Twelve glass capillaries and twelve light fibres lie half sunk in V-grooves on a flat polycarbonate land. A cap must close the grooves and hold the glass in line. Datum: middle of the row of measuring points, in the land's face; x along the row, z up, in mm.

- Measuring points lie at x ±4.5, ±13.5 and so on to ±49.5, z 0.
- Capillaries, 0.36 across, run upright through each point. From z -2 to 2 they are stripped of their coating, and 0.33 across.
- Fibres, 0.25 across, lie in the same plane. Each comes from below and from +x, at 25° to its capillary, and ends 0.8 from the point.
- The axes of all glass lie in the land's face.
- The land reaches from z -6 to 6, in a recess from x -55.5 to 55.5. A cover lies 9 in front of it.
- At each point the land has a 1.6 hole for the light that is measured. Unused light must escape forward.
- The cap stays on for life.
- 300 a year.

The cap mirrors the land. With the axes in the joint face, half of each groove belongs in the cap. Each pair of V-grooves forms a square channel standing on one corner, as wide as the coated capillary or the fibre, so both touch on four sides and cannot shift. Only the capillary's bare length stands free of the walls, by 0.015 mm.

Polycarbonate matches the land's expansion and bonds to it. Grooves, holes and outline are milled from plate in one set-up, because fibre and capillary must meet at the same point.

The cap is 110.6 mm long, which leaves 0.2 mm at each end of the recess, and 12 mm high like the land. At 3 mm thick it keeps far from the cover. The capillary grooves run right across; the fibre grooves start at the measuring point and run out at the lower edge.

A 1.6 mm hole at each point lets out the light that the capillary scatters forward, which would otherwise bounce back off the cap. The beam itself does not escape forward: it runs on in the joint face and meets the hole's wall 0.8 mm past the point. So the part as drawn misses the need that unused light escape forward. The dark grey wall swallows most of the beam, but the detector's 590 nm long-pass filter does not stop all that comes back: the green LEDs have a weak tail beyond 590 nm, and polycarbonate itself glows faintly there under green light.

The wall that the beam strikes must change, in land and cap alike. On the side away from the fibre it must slope at 45°, opening forward, and be aluminised like a lamp's reflector, so that it throws the beam out through the cap's front. The beam leaves the fibre 0.2 mm wide and spreads by 13° to each side, so after 1.6 mm it is 0.9 mm across. The slope must therefore start 0.5 mm deep in the land, and run on to the cap's front. The cap's share is milled from the front in a second set-up, as its place matters less than that of the grooves.

The glue cannot be cured by light. The cap is dark grey, and behind each of its holes lies the land's own hole, not the joint. So the joint takes a two-part epoxy that sets in the dark, spread thinly and kept clear of the holes.

The part in build123d (millimetres):

```python
"""Groove cap. Closes the land's V-grooves with its own; its holes let out the light that the capillaries scatter forward.

The origin lies 134 below the brief's datum, at the capillaries' tips: the measuring points, here called windows, are at z = 134.
The land's face is y = 0, and the cap lies in front of it, towards -y.
"""

import math
from build123d import *

BACK = (0, 1, 0)
DOWN = (0, 0, -1)
CUT = Mode.SUBTRACT
CHANNEL_PITCH = 9
CHANNELS = [(k - 5.5) * CHANNEL_PITCH for k in range(12)]
WINDOW_Z = 134
APERTURE = 1.6
CAPILLARY_D = 0.36
FIBRE_D = 0.25
FIBRE_ANGLE = 25
OPTICS_HALF, LAND_Z, CAP_T = 55.5, (WINDOW_Z - 6, WINDOW_Z + 6), 3  # the room under the covers, and the land with the V-grooves


def pm(half, middle=0):
    return middle - half, middle + half


def slab(sketch, axis, span, mode=Mode.ADD):
    """Extrudes a sketch along X, Y or Z over the span."""
    low, high = sorted(span)
    plane = {"X": Plane.YZ.offset(low), "Y": Plane.XZ.offset(-high), "Z": Plane.XY.offset(low)}[axis]
    extrude(plane * sketch, amount=high - low, dir=plane.z_dir, mode=mode)


def windows(axis, spots, size, span, r=0, mode=CUT):
    """Like rectangles round the spots, with corners of radius r; half the width gives slots."""
    with BuildSketch() as sketch:
        with Locations(*spots):
            if r == min(size) / 2:
                SlotOverall(max(size), min(size), rotation=0 if size[0] > size[1] else 90)
            elif r:
                RectangleRounded(*size, r)
            else:
                Rectangle(*size)
    slab(sketch.sketch, axis, span, mode)


def block(x, y, z, r=0, axis="Z", mode=Mode.ADD):
    """A block over three spans, with the edges along the axis rounded."""
    (u, v), span = {"X": ((y, z), x), "Y": ((x, z), y), "Z": ((x, y), z)}[axis]
    windows(axis, [(sum(u) / 2, sum(v) / 2)], (abs(u[1] - u[0]), abs(v[1] - v[0])), span, r, mode)


def rounds(axis, spots, d, span, mode=CUT):
    """Holes, or round bosses, at the spots."""
    with BuildSketch() as sketch:
        with Locations(*spots):
            Circle(d / 2)
    slab(sketch.sketch, axis, span, mode)


WINDOWS = [(x, WINDOW_Z) for x in CHANNELS]
FIBRE_WAY = Vector(math.sin(math.radians(FIBRE_ANGLE)), 0, -math.cos(math.radians(FIBRE_ANGLE)))  # from the window down along the fibre
GROOVES = [(CAPILLARY_D, Vector(DOWN), -7, 7), (FIBRE_D, FIBRE_WAY, 0, 7.3)]  # what lies in each, its way, and its ends from the window's middle


def v_grooves():
    """Square channels, stood on a corner, that just hold capillary and fibre with their axes in the plane y = 0."""
    for d, way, start, end in GROOVES:
        with BuildSketch() as section:
            Rectangle(d, d, rotation=45)
        add([Solid.extrude((Plane(Vector(x, 0, z) + way * start, BACK, way) * section.sketch).face(), way * (end - start)) for x, z in WINDOWS], mode=CUT)


with BuildPart() as cap:
    block(pm(OPTICS_HALF - 0.2), (-CAP_T, 0), LAND_Z, 1, "Y")
    v_grooves()
    rounds("Y", WINDOWS, APERTURE, (-CAP_T, 0))

result = cap.part
```
